Ten covers a year for a guide robot's wheeled base, shaped like two shoes side by side. Children kick it. Datum: floor, midway between the wheels; front is -y.

- It rests on a deck at z 284, located by 18 mm bosses at (±190, ±185). The torso's shell rests on it.
- Side tubes reach x ±279, z 105 to 130.
- Bumper bars, 506 long, z 66 to 90, slide 28 inward at both ends. Their noses, at y -363 and 350, must lead.
- Front: 22 mm lamps at x ±171, z 113 and 161; 16 mm sensors at x ±109 and ±233, z 124 and 150; a control housing 194 wide, from z 183 up and back to y -285.
- Rear: a 176 x 156 socket plate centred at z 176, M4 at ±76, ±66.
- Hands and cables need the deck within x ±140, y ±200.

Room temperature varies by 30 °C. Tooling must be cheap.

A shell this large, ten times a year, can't pay for an injection mould. I vacuum form it from ABS in a hollow tool, with a nominal wall of 4 mm, then rout the openings and paint it.

Forming asks for draft and soft edges: the walls lean 1.5 degrees, the top edge is R42 and the upright corners R49. At the rim it measures 580 x 655 mm, which clears the side tubes by 5 mm and leaves both bumpers 29 mm proud. A rounded groove down the middle makes the two shoes.

ABS grows about 0.6 mm between middle and boss over 30 °C. The four boss holes are therefore slots, 18.6 wide with 4 mm of travel, that point at the middle: they centre the cover and let it swell. The bumper notches are 516 wide and end 4 mm above the bars. A 330 x 480 hatch opens the top.

The top corners, which lie deepest in the tool, may thin to about 1.5 mm, which I accept for the simple tool.

The part in FreeCAD (millimetres):

```python
"""Base cover."""

import math
import FreeCAD as App
import Part
from FreeCAD import Vector

SIDES = ENDS = (1, -1)  # left, right; rear, front
CORNERS = [(s, e) for s in SIDES for e in ENDS]
WALL = 4
DRAFT = 1.5  # of the formed shells' walls
LEAN = math.tan(math.radians(DRAFT))
ROUTED_R = 6
BASE_HALF, BASE_FRONT, BASE_BACK, BASE_BOTTOM, BASE_TOP, BASE_R, BASE_CORNER = 290, -334, 321, 66, 288, 42, 49  # at the skirt's rim; the cover clears the side tubes by 5
TOE_DEPTH, GROOVE_FLOOR, GROOVE_R, GROOVE_BLEND, GROOVE_END = 11, 6, 6, 20, 97  # the groove between the two feet, which runs out over the bumper
BASE_HATCH = (330, 480)
LAMP_X, GREEN_Z, RED_Z = 171, 161, 113
SONAR_X, SONAR_Z, SONAR_PITCH, SONAR_CAN = (109, 233), 137, 26, 16
CONSOLE_HALF = 97
CONSOLE_BOTTOM = 183
CONSOLE_BACK = -285
REAR_W = 176
REAR_H = 156
REAR_Z = 176
REAR_BORDER = 12
REAR_SCREWS = [(s * (REAR_W / 2 - REAR_BORDER), e * (REAR_H / 2 - REAR_BORDER)) for s, e in CORNERS]
CROSS_Y = 185
BOSS_X = 190
BOSS_D = 18
BOSS_SLOT = (BOSS_D + 0.6, 4)  # four slots that point at the middle centre a shell on the bosses, and let it swell
BUMPER_L = 506
BUMPER_Z = 78
BUMPER_H = 24
SKIRT_PLAY = (5, 4)  # the skirt's notch from the bar's ends and its top
CLEAR = {3: 3.4, 4: 4.5, 5: 5.5, 6: 6.6, 8: 9, 10: 11}
PLAN = App.Placement()  # offsets run along +z, +x and -y
SIDE = App.Placement(Vector(), App.Rotation(Vector(1, 1, 1), 120))
FACE = App.Placement(Vector(), App.Rotation(Vector(1, 0, 0), 90))


def cos(degrees):
    return math.cos(math.radians(degrees))


def shifted(points, by):
    return [(x + by[0], y + by[1]) for x, y in points]


def corner_arc(before, corner, after, r):
    """The start, middle and end of the arc that rounds a corner."""
    a = (before - corner).normalize()
    b = (after - corner).normalize()
    half = a.getAngle(b) / 2
    middle = (a + b).normalize()
    reach = r / math.tan(half)
    return corner + a * reach, corner + middle * (r / math.sin(half) - r), corner + b * reach


def rounded_wire(points, radii, closed=True):
    stops = []
    for i, (point, r) in enumerate(zip(points, radii)):
        if r:
            stops.append(corner_arc(points[i - 1], point, points[(i + 1) % len(points)], r))
        else:
            stops.append((point,))
    edges = []
    for i, stop in enumerate(stops):
        if closed or i > 0:
            edges.append(Part.LineSegment(stops[i - 1][-1], stop[0]).toShape())
        if len(stop) == 3:
            edges.append(Part.Arc(*stop).toShape())
    return Part.Wire(edges)


def outline(*corners):
    """A polygon; a third number rounds that corner."""
    points = [Vector(c[0], c[1], 0) for c in corners]
    radii = [c[2] if len(c) > 2 else 0 for c in corners]
    return Part.Face(rounded_wire(points, radii))


def mirrored(*half):
    """A polygon from the corners of its right half."""
    return outline(*half, *[(-c[0], *c[1:]) for c in half[::-1]])


def rect(w, h, r, at=(0, 0)):
    x, y = at
    return outline(
        (x - w / 2, y - h / 2, r),
        (x + w / 2, y - h / 2, r),
        (x + w / 2, y + h / 2, r),
        (x - w / 2, y + h / 2, r),
    )


def discs(d, points):
    return Part.Compound([Part.Face(Part.Wire(Part.makeCircle(d / 2, Vector(x, y, 0)))) for x, y in points])


def slot(w, travel, angle, at):
    half, r = travel / 2, w / 2
    face = Part.Face(Part.Wire([
        Part.LineSegment(Vector(-half, -r, 0), Vector(half, -r, 0)).toShape(),
        Part.Arc(Vector(half, -r, 0), Vector(half + r, 0, 0), Vector(half, r, 0)).toShape(),
        Part.LineSegment(Vector(half, r, 0), Vector(-half, r, 0)).toShape(),
        Part.Arc(Vector(-half, r, 0), Vector(-half - r, 0, 0), Vector(-half, -r, 0)).toShape(),
    ]))
    return face.rotated(Vector(0, 0, 0), Vector(0, 0, 1), angle).translated(Vector(at[0], at[1], 0))


def pad(plane, sketch, start, end):
    solid = sketch.translated(Vector(0, 0, start)).extrude(Vector(0, 0, end - start))
    return solid.transformed(plane.toMatrix())


def formed_block(rim, half, front, back, corner, depth, edge_r, inset):
    """Its sizes hold in the rim's plane; the walls lean in from there up to the top."""
    wall = inset / cos(DRAFT)
    sections = []
    for height in (0, depth - inset):
        inward = wall + height * LEAN
        section = rect(2 * (half - inward), back - front - 2 * inward, corner - inward, (0, (front + back) / 2))
        sections.append(section.OuterWire.translated(Vector(0, 0, rim + height)))
    block = Part.makeLoft(sections, True, True)
    top = rim + depth - inset
    return block.makeFillet(edge_r - inset, [e for e in block.Edges if e.BoundBox.ZMin > top - 1])


def base_wall(e, z):
    """The y of the cover's rear (1) or front (-1) face at that height."""
    return (BASE_BACK if e > 0 else BASE_FRONT) - e * (z - BASE_BOTTOM) * LEAN


def base_body(inset=0):
    half = GROOVE_FLOOR / 2 + inset * math.tan(math.radians(22.5))
    rim, toe = half + TOE_DEPTH, GROOVE_END - inset * math.sqrt(2)
    path = rounded_wire(
        [Vector(0, base_wall(e, z), z) for e, z in ((-1, 0), (-1, BASE_TOP), (1, BASE_TOP), (1, 0))],
        (0, BASE_R, BASE_R, 0),
        closed=False,
    )
    start = App.Placement(Vector(0, base_wall(-1, 0), 0), App.Rotation(Vector(1, 0, 0), -DRAFT))
    profile = mirrored((half, inset + TOE_DEPTH, GROOVE_R + inset), (rim, inset, GROOVE_BLEND - inset), (rim + 12, inset), (rim + 12, -2))
    groove = path.makePipeShell([profile.OuterWire.transformed(start.toMatrix())], True, False)
    for e in ENDS:
        y = base_wall(e, GROOVE_END)
        groove = groove.cut(pad(SIDE, outline((y + e * 8, -5), (y + e * 8, toe - 8), (y - e * 20, toe + 20), (y - e * 20, -5)), -50, 50))
    ends = sorted(groove.Faces, key=lambda face: face.CenterOfMass.z)[:2]
    groove = groove.makeFillet(
        WALL + inset,
        [edge for face in ends for edge in face.Edges if abs(edge.CenterOfMass.x) < rim + 11 and edge.Length < 2 * rim],
    )
    block = formed_block(BASE_BOTTOM, BASE_HALF, BASE_FRONT, BASE_BACK, BASE_CORNER, BASE_TOP - BASE_BOTTOM, BASE_R, inset)
    return block.cut(groove).removeSplitter()


def console_notches():
    """The console's notch in the cover, seen from above and from the front."""
    w, r = 2 * CONSOLE_HALF, ROUTED_R + 1
    return rect(w, 80, r, (0, CONSOLE_BACK - 40)), rect(w, 130, r, (0, CONSOLE_BOTTOM + 65))


def bumper_notch():
    top = BUMPER_Z + BUMPER_H / 2 + SKIRT_PLAY[1]
    return rect(BUMPER_L + 2 * SKIRT_PLAY[0], 40, ROUTED_R, (0, top - 20))


def rear_hatch():
    return rect(REAR_W - 4 * REAR_BORDER, REAR_H - 4 * REAR_BORDER, 10, (0, REAR_Z))


BOSSES = [(s * BOSS_X, e * CROSS_Y) for s, e in CORNERS]
LAMPS = [(s * LAMP_X, z) for z in (GREEN_Z, RED_Z) for s in SIDES]
SONARS = [s * x for s in SIDES for x in SONAR_X]
SONAR_CANS = [(x, SONAR_Z + e * SONAR_PITCH / 2) for x in SONARS for e in ENDS]


def boss_slots():
    return Part.Compound([slot(*BOSS_SLOT, math.degrees(math.atan2(y, x)), (x, y)) for x, y in BOSSES])


def base_openings():
    from_above, from_front = console_notches()
    front, rear = (-BASE_FRONT - 12, -BASE_FRONT + 1), (-BASE_BACK - 1, -BASE_BACK + 12)
    return {
        "hatch": (PLAN, rect(*BASE_HATCH, 20), BASE_TOP - 20, BASE_TOP + 1),
        "boss slots": (PLAN, boss_slots(), BASE_TOP - 10, BASE_TOP + 1),
        "console notch, top": (PLAN, from_above, BASE_TOP - BASE_R - 4, BASE_TOP + 1),
        "console notch, front": (FACE, from_front, -BASE_FRONT - 24, -BASE_FRONT + 1),
        "lamp holes": (FACE, discs(22.3, LAMPS), *front),
        "sonar holes": (FACE, discs(SONAR_CAN + 0.5, SONAR_CANS), *front),
        "front bumper notch": (FACE, bumper_notch(), *front),
        "rear bumper notch": (FACE, bumper_notch(), *rear),
        "rear hatch": (FACE, rear_hatch(), -BASE_BACK - 1, -BASE_BACK + 24),
        "rear screw holes": (FACE, discs(CLEAR[4], shifted(REAR_SCREWS, (0, REAR_Z))), *rear),
    }


outer = base_body()
inner = base_body(WALL)
openings = base_openings()

part = outer.cut(inner)
for opening in openings.values():
    part = part.cut(pad(*opening))

result = part.removeSplitter()
Part.show(result)
```
